On a skid-landing aircraft, a flat bar across the body takes the upward thrust of the landing struts. This link holds the bar down to the frame. There are four in each aircraft, 80 a year.

Datum: the frame seat under the link, on the bar's middle plane.

- Seat: a flat block 30 mm wide, 36 mm thick, with an 11 mm hole for an M10 screw from below.
- Bar: 10 mm thick, 74 mm high, lower edge 150 mm above the seat. It is slid in from the side after the link is fitted, and must come out again for repair. Four M10 screws in 11 mm holes hold it to the frame, so it can be shifted by 0.5 mm up or down before they are tightened.
- Between them the link passes through a 24 mm square window, 33 to 36 mm above the seat.
- Screw heads stand 24 mm behind the middle plane, level with the bar.
- Thrust: up to 12.2 kN upward, when one side lands first.

The link works in pure tension and must let a bar slide through it: a shank with an eye. It is cut by laser from 20 mm 6061-T6 plate, and only the M10 thread in its foot is added.

The shank is 20 mm square, which passes the window with 2 mm on each side. Around the thread about 320 mm² remain, so 12.2 kN gives 38 MPa. Above the window it widens to 40 mm, still 4 mm clear of the screw heads.

The eye is 14.4 mm wide, so the bar slides in with 2.2 mm on each side. Its height is closer: 0.2 mm above the bar, so that the thrust is taken up at once, and 1 mm below. A laser cut through 20 mm plate strays by some 0.3 mm, which can make the upper gap 0.5 mm, so the bar is pushed up against the eyes before its screws are tightened. The two sides of the eye have 512 mm² together and carry 24 MPa. The link is symmetrical and fits every position.

The model, in build123d:

```python
"""Tie hanger."""

import math
from functools import cache
from build123d import *

X, Y, Z = Vector(1, 0, 0), Vector(0, 1, 0), Vector(0, 0, 1)
CUT = Mode.SUBTRACT
PITCH = {3: 0.5, 4: 0.7, 5: 0.8, 6: 1, 8: 1.25, 10: 1.5, 12: 1.75}
CORE = {3: 2.5, 4: 3.3, 5: 4.2, 6: 5, 8: 6.8, 10: 8.5}
CHEEK_BOLT_Z = (598, 660)
SPAR_Z = sum(CHEEK_BOLT_Z) / 2
HANGER_W = 20
BRIDGE_H = 36
STRUT_TOP = Vector(0, 425, 834)
TIE_T = 10
TIE_H = 74


def at(point, way=Z, x=None):
    """A place whose z points along way."""
    return Location(Plane(Vector(point), x_dir=x, z_dir=way))


def chain(points, closed=True):
    """Lines through (u, v) or (u, v, corner radius)."""
    spots, ends = [Vector(*p[:2]) for p in points], []
    for i, p in enumerate(points):
        here, radius = spots[i], p[2] if len(p) > 2 else 0
        if not radius:
            ends.append((here, None, here))
            continue
        a, b = (spots[i - 1] - here).normalized(), (spots[(i + 1) % len(spots)] - here).normalized()
        half = math.radians(a.get_angle(b)) / 2
        ends.append((here + a * (radius / math.tan(half)), here + (a + b).normalized() * (radius / math.sin(half) - radius), here + b * (radius / math.tan(half))))
    edges = []
    for i, (start, middle, end) in enumerate(ends):
        if middle is not None:
            edges.append(Edge.make_three_point_arc(start, middle, end))
        onward = ends[(i + 1) % len(ends)][0]
        if (closed or i + 1 < len(ends)) and (onward - end).length > 1e-6:
            edges.append(Edge.make_line(end, onward))
    return Wire(edges)


def box(u0, u1, v0, v1, r=0):
    """The corners of a rectangle."""
    return [(u0, v0, r), (u1, v0, r), (u1, v1, r), (u0, v1, r)]


def mirrored(half):
    """A whole outline from its half at positive u."""
    return [*half, *[(-p[0], *p[1:]) for p in reversed(half)]]


def pad(outline, axis, start, end, mode=Mode.ADD):
    """Sketches an outline across an axis (X: y, z; Y: x, z; Z: x, y) and extrudes it from start to end."""
    plane = Plane.YZ if axis == X else Plane.XZ if axis == Y else Plane.XY
    extrude(Pos(axis * start) * (plane * Face(chain(outline))), amount=abs(end - start), dir=axis * (end - start), mode=mode)


def turned(profile, place=Location(), mode=Mode.ADD):
    """Revolves a profile of (radius, height) about the z of a place."""
    revolve(place * (Plane.XZ * Face(chain(profile))), Axis(place), mode=mode)


def tapped(points, d, way, depth):
    """Blind tapped holes in a face that looks along way; the drill runs on by three pitches."""
    bottom = depth + 3 * PITCH[d]
    for p in points:
        turned([(0, 1), (d / 2, 1), (d / 2, -depth), (CORE[d] / 2, -depth), (CORE[d] / 2, -bottom), (0, -bottom - 0.3 * CORE[d])], at(p, way), CUT)


HANGER_FOOT = SPAR_Z + BRIDGE_H / 2


@cache
def make_tie_hanger():
    """The tie, which is the flat bar, slides through its eye. It holds the struts' upward thrust down to the frame. Heights are the aircraft's: the seat lies at z = 647."""
    w, z, h = HANGER_W / 2, STRUT_TOP.Z, TIE_H / 2
    with BuildPart() as hanger:
        pad(mirrored([(w, HANGER_FOOT), (w, z - h - 36, 20), (2 * w, z - h - 12, 20), (2 * w, z + h + 18, 8)]), Y, -w, w)
        pad(box(-TIE_T / 2 - 2.2, TIE_T / 2 + 2.2, z - h - 1, z + h + 0.2), Y, -w, w, CUT)
        tapped([(0, 0, HANGER_FOOT)], 10, -Z, 18)
    return hanger.part


result = make_tie_hanger()
```
